Inside the knee drive of an exoskeleton, a bevel wheel has to turn the wave generator of a strain-wave gear. The shaft between them is needed 120 times a year.

Positions run along the axis from the wave generator's free face:
- Wave generator: 0 to 7 mm, 8 mm bore with a flat 3.2 mm from the axis.
- Two ball bearings, 8 × 16 × 5 mm: at 10 to 15 and 16 to 21 mm, with a 1 mm shim between them. Their inner rings are 10.6 mm across outside.
- Bevel wheel: hub from 21 to 28 mm, 8 mm bore; from 22 mm on it has the same flat.
- Both the generator and the wheel must be held endways, and be removable.
- Torque: 0.83 Nm at the joint's peak. Speed: up to 3,250 rpm.
- It runs beside gear grease, in a closed housing.

Everything on this shaft has an 8 mm bore, so it is an 8 mm bar with one collar. I turn it from stainless 303, both bearing seats in one chucking so that they run true to each other, and then mill the flats.

The collar is 10.4 mm across and 3 mm long, which fills the space between the generator and the first bearing. It is 0.2 mm smaller than the inner ring, so it touches nothing that stands still. Everything else is clamped against it: the generator from one side; bearings, shim and wheel from the other.

An M3 thread in each end, 11 mm deep, takes a screw and a large washer. The shaft is 27.3 mm long and stops 0.2 mm short at the generator's end and 0.5 mm short at the wheel's, so that the washers press on the parts and not on the shaft. At the wheel's end 0.2 mm would not be enough: a bearing may be 0.12 mm narrower than its 5 mm, so two can let the wheel sit 0.24 mm lower. Its washer would then land on the shaft, and the bearings would stay loose endways. A shaft's flat that began at 22 mm, level with the wheel's, would do the same harm, since its step would stop the wheel; so it starts at 21.5 mm. Both places keep 0.5 − 0.24 = 0.26 mm to spare. Flats carry the torque. Even a 6.4 mm circle inside the flat would see only 16 × 830 / (π × 6.4³) = 16 MPa, so a free-cutting steel is enough.

The model, in build123d:

```python
"""Knee shaft. Z runs along its axis toward the bevel wheel; the wave generator's free face, the brief's zero, lies at Z = 179."""

from build123d import *

LEAD_IN = 0.4
SLIP = 0.04


def pair(half):
    return -half, half


TAPPED = 11
KNEE_WAVE_Z = (179, 186)
KNEE_BEARING, KNEE_BEARING_Z, KNEE_SHAFT_FLAT = (8, 16, 5, 10.6), (189, 195), 3.2  # 688
WHEEL_TOP = 207


def rounded(corners):
    """A polygon whose corners (x, y, radius) are rounded."""
    with BuildSketch() as sketch:
        with BuildLine():
            Polyline([c[:2] for c in corners], close=True)
        make_face()
        for x, y, radius in corners:
            if radius:
                fillet(sketch.vertices().sort_by_distance((x, y, 0))[0], radius)
    return sketch.sketch


def oblong(xs, ys, radius=0):
    return rounded([(x, y, radius) for x, y in ((xs[0], ys[0]), (xs[1], ys[0]), (xs[1], ys[1]), (xs[0], ys[1]))])


def discs(points, d, bore=0):
    with BuildSketch() as sketch:
        with Locations(*points):
            Circle(d / 2)
            if bore:
                Circle(bore / 2, mode=Mode.SUBTRACT)
    return sketch.sketch


def disc(d, bore=0):
    return discs([(0, 0)], d, bore)


def pad(sketch, start, end, plane=Plane.XY, mode=Mode.ADD):
    """Extrudes a sketch from one level of a plane to another."""
    extrude(plane.offset(start) * sketch, amount=end - start, dir=plane.z_dir, mode=mode)


def pocket(sketch, start, end, plane=Plane.XY):
    pad(sketch, start, end, plane, Mode.SUBTRACT)


def spin(profile, mode=Mode.ADD, at=((0, 0),), plane=Plane.XY):
    """Revolves a profile of (radius, level) about the plane's normal, at each of some points."""
    solid = Solid.revolve(Face(Wire.make_polygon([(r, 0, z) for r, z in profile])), 360, Axis.Z)
    add([plane.location * Pos(*point) * solid for point in at], mode=mode)


def knee_shaft_profile():
    (bore, _, _, ring), c = KNEE_BEARING, LEAD_IN
    start, end, seat, collar = KNEE_WAVE_Z[0] + 0.2, WHEEL_TOP - 0.5, bore / 2, ring / 2 - 0.1  # two narrow bearings let the wheel sit 0.24 lower
    return [(seat - c, start), (seat, start + c), (seat, KNEE_WAVE_Z[1]), (collar, KNEE_WAVE_Z[1]), (collar, KNEE_BEARING_Z[0]), (seat, KNEE_BEARING_Z[0]), (seat, end - c), (seat - c, end)]


WHEEL_HUB = KNEE_BEARING_Z[1] + KNEE_BEARING[2]

profile = knee_shaft_profile()
start, end = profile[0][1], profile[-1][1]
with BuildPart() as shaft:
    spin([(0, start), *profile, (0, end)])
    for span in ((start, KNEE_WAVE_Z[1]), (WHEEL_HUB + 0.5, end)):  # the wheel's own flat starts 0.5 later, so that the step never stops it
        pocket(oblong((KNEE_SHAFT_FLAT - SLIP / 2, 6), pair(5)), *span)
    pocket(disc(3), start, start + TAPPED)
    pocket(disc(3), end - TAPPED, end)

result = shaft.part
```
